- Covers the screws at the shoulder joint of a rover's arm, so that sand and leads don't catch on them.
- It sits on the outer face of a 3 mm arm plate that is 24 mm wide and rounded about the joint.
- Under it: four M3 cap screw heads, 5.5 across and 3 high, on a 14 mm circle.
- In the middle, the plate has a 3.4 mm hole. Directly behind it the servo horn offers an M3 thread, 6 mm deep.
- It turns with the arm and carries nothing but knocks. No head may stand out of it.
- Ten a year, in plain sight.

The screw heads reach 9.75 mm from the centre, and the plate ends at 12. A round cap 22 mm across with a 20 mm recess fits between those limits: 0.25 mm clear of the heads, with a 1 mm rim standing on the plate. The recess is 4 mm deep, so the 3 mm heads don't touch its floor.

One countersunk M3×16 through the middle holds it, using the horn's centre thread. With the cap 9 mm high and the plate 3 mm thick, 4 mm of screw enters the horn and can't bottom in its 6 mm of thread.

It is turned from 6061 bar, countersunk from the front and then recessed from the back. The front edge has a 1 mm chamfer.

The part in CadQuery (millimetres):

```python
"""Shoulder cap."""

import cadquery as cq

CLEAR = {3: 3.4, 4: 4.5, 5: 5.5}
SINK = {3: 6.8, 4: 9}
CAP_D, CAP_H, CAP_BORE, CAP_DEPTH = 22, 9, 20, 4

cap = (
    cq.Workplane("XY")
    .circle(CAP_D / 2)
    .extrude(CAP_H)
    .faces(">Z")
    .edges()
    .chamfer(1)
    .faces("<Z")
    .workplane()
    .hole(CAP_BORE, CAP_DEPTH)
    .faces(">Z")
    .workplane()
    .cskHole(CLEAR[3], SINK[3], 90)
)

result = cap
```
